This cap closes the front of a pneumatic rotary table and takes its air fittings. Measure from the joint face with the body (x = 0, outward negative), the middle of the width (y) and the base (z).

Requirements:
- Close two 21 mm bores at y ±16.5, z 18.5. O-rings in the body press on the joint face round each bore and each air passage.
- Take R1/8 taper fittings at y ±25, z 33. Each feeds the bore on its own side, and a 3 mm body passage at the same y and z.
- Take M10 x 1 stops at y ±14.5, z 18.5, each sealed by an 8 x 1.5 O-ring on an 8.4 mm neck.
- Pistons may come within 3.3 mm of the joint plane.
- The body has M5 threads at y ±12, z 34.5 and y ±26.5, z 5.5.
- Let 4 mm switches slide in at y ±32.6, z 11.5 and 25.5.
- Hold 1.2 MPa at proof, about 600 N on each bore's end.
- 2,000 a year.

Most of the work here is holes from three sides, so I mill the cap from 6061-T6 flat bar and anodise it.

The fitting sets the thickness. Its thread needs a drilling 11 mm deep, and 14 mm leaves a 3 mm floor for the passage on to the body. From the top, a 2.3 mm drilling cuts through the foot of each port and runs down to the bore's height, where a 2 mm hole leads into the bore. A pressed 2.5 mm ball closes the top.

Two 20.8 mm spigots enter the bores. They are 3 mm long, short of the pistons' 3.3, and lengthen the stop threads to 14.6 mm. A 10.8 mm recess round each stop squeezes the 1.5 mm O-ring cord to 1.2.

Counterbores hide the M5 heads. They leave only 0.75 mm to the top and the underside, less at the edge chamfer, and the lower pair 0.57 mm to the 5 mm switch slots, which is acceptable because no air reaches there.

CAD program (CadQuery, mm):

```python
"""Front cap."""

import math
import cadquery as cq

M10_FINE = (10, 1, 9, 10)
PIPE = (9.728, 0.907, 8.6, 10.2)
DRILL_POINT = 140
EDGE = 0.3
SIDES = (-1, 1)
WIDTH = 70
HEIGHT = 40
CORNER_R = 1
BORE_D, BORE_Z = 21, 18.5
BORE_Y = 16.5  # 2 outside the stops, which leaves a wall between the bores and the body's own mounting holes at y = 0
GROOVE_Z = (11.5, 25.5)
PASSAGE_D = 3  # air from each port to the rear cap
FRONT_CAP = 14
CAP_SLOT_WIDTH, CAP_SLOT_DEPTH, CAP_SLOT_LIP = 5, 4.5, 0.4
UPPER_CAP_SCREW, LOWER_CAP_SCREW = (12, 34.5), (26.5, 5.5)
CAP_SCREWS = [(side * y, z) for y, z in (UPPER_CAP_SCREW, LOWER_CAP_SCREW) for side in SIDES]
M5_CLEARANCE = 5.5
CAP_CBORE_D = 9.5
CAP_CBORE_DEPTH = 5.2
SPIGOT_D, SPIGOT_LENGTH = BORE_D - 0.2, 3
PORT_Y, PORT_Z, PORT_THREAD_DEPTH, PORT_DRILL_DEPTH = 25, 33, 9.2, 11  # 7.4 of full thread, as ISO 7-1 asks
STOP_Y = 14.5
STOP_GLAND_D, STOP_GLAND_DEPTH = 10.8, 2.4
BALL_SEAT_D = 2.47
BALL_SEAT_DEPTH = 3
BALL_MOUTH_D = 3
DROP_D = 2.3
DROP_X = 4.5
FEED_D = 2
OVERRUN = 1.2


def point_length(d, angle=DRILL_POINT):
    return d / 2 * math.tan(math.radians(90 - angle / 2))


def turned(*outline):
    """A solid of revolution about Z from its outline as (diameter, z)."""
    points = [(d / 2, z) for d, z in dict.fromkeys(outline)]
    return cq.Workplane("XZ").polyline(points).close().revolve(360, (0, 0), (0, 1))


def sink(mouths, *steps):
    """Sinks a stepped hole, given as (diameter, depth) from its mouth, at each point on the stack."""
    tool = turned((0, 0), *[(d, -depth) for d, depth in steps], (0, -steps[-1][1])).val()
    return mouths.cutEach(lambda loc: tool.moved(loc), True)


def drilled_hole(mouths, d, depth):
    return sink(mouths, (d, 0), (d, depth), (0, depth + point_length(d)))


def chamfered_hole(mouths, d, depth, lead=EDGE):
    return sink(mouths, (d + 2 * lead, 0), (d, lead), (d, depth))


def tapped_hole(mouths, thread, depth, drilled, countersink=90):
    d, _, core, mouth = thread
    return sink(mouths, (mouth, 0), (d, point_length(mouth - d, countersink)), (d, depth), (core, depth), (core, drilled))


def ball_drilling(mouths, d, depth, seat_d, seat_depth):
    return sink(mouths, (seat_d, 0), (seat_d, seat_depth), (d, seat_depth), (d, depth), (0, depth + point_length(d)))


# The joint face is x = 0
joint = cq.Workplane("YZ")
front = cq.Workplane(cq.Plane(origin=(-FRONT_CAP, 0, 0), xDir=(0, -1, 0), normal=(-1, 0, 0)))
top = cq.Workplane("XY", origin=(0, 0, HEIGHT))
spigot_end = cq.Workplane("YZ", origin=(SPIGOT_LENGTH, 0, 0))

grooves = [(side * WIDTH / 2, z) for side in SIDES for z in GROOVE_Z]
ports = [(side * PORT_Y, PORT_Z) for side in SIDES]
stops = [(side * STOP_Y, BORE_Z) for side in SIDES]
drops = [(-DROP_X, side * PORT_Y) for side in SIDES]
feeds = [(side * PORT_Y, BORE_Z) for side in SIDES]

cap = (
    cq.Workplane("YZ", origin=(0, 0, HEIGHT / 2))
    .rect(WIDTH, HEIGHT)
    .extrude(-FRONT_CAP)
    .edges("|X")
    .fillet(CORNER_R)
    .faces("|X")
    .edges()
    .chamfer(EDGE)  # the outer edge, and the seam to the body
)
cap = cap.copyWorkplane(joint).pushPoints(grooves).rect(2 * CAP_SLOT_DEPTH, CAP_SLOT_WIDTH).cutBlind(-FRONT_CAP)
cap = cap.copyWorkplane(joint).pushPoints(grooves).polygon(4, CAP_SLOT_WIDTH + 2 * CAP_SLOT_LIP).cutBlind(-FRONT_CAP)

spigots = (
    cq.Workplane("YZ")
    .pushPoints([(side * BORE_Y, BORE_Z) for side in SIDES])
    .circle(SPIGOT_D / 2)
    .extrude(SPIGOT_LENGTH)
    .faces(">X")
    .edges()
    .chamfer(EDGE)
)
cap = cap.union(spigots)

cap = cap.copyWorkplane(front).pushPoints(CAP_SCREWS).cboreHole(M5_CLEARANCE, CAP_CBORE_D, CAP_CBORE_DEPTH, FRONT_CAP)

cap = tapped_hole(cap.copyWorkplane(front).pushPoints(ports), PIPE, PORT_THREAD_DEPTH, PORT_DRILL_DEPTH)
cap = cap.copyWorkplane(front).pushPoints(ports).hole(PASSAGE_D, FRONT_CAP)

cap = chamfered_hole(cap.copyWorkplane(front).pushPoints(stops), STOP_GLAND_D, STOP_GLAND_DEPTH)
cap = cap.copyWorkplane(front).pushPoints(stops).hole(M10_FINE[0], FRONT_CAP + SPIGOT_LENGTH)

# Upright air drillings, each with a lead-in for its ball
cap = ball_drilling(
    cap.copyWorkplane(top).pushPoints(drops), DROP_D, HEIGHT - BORE_Z + OVERRUN, BALL_SEAT_D, BALL_SEAT_DEPTH
)
cap = sink(cap.copyWorkplane(top).pushPoints(drops), (BALL_MOUTH_D, 0), (0, BALL_MOUTH_D / 2))
cap = drilled_hole(cap.copyWorkplane(spigot_end).pushPoints(feeds), FEED_D, SPIGOT_LENGTH + DROP_X)

result = cap
```
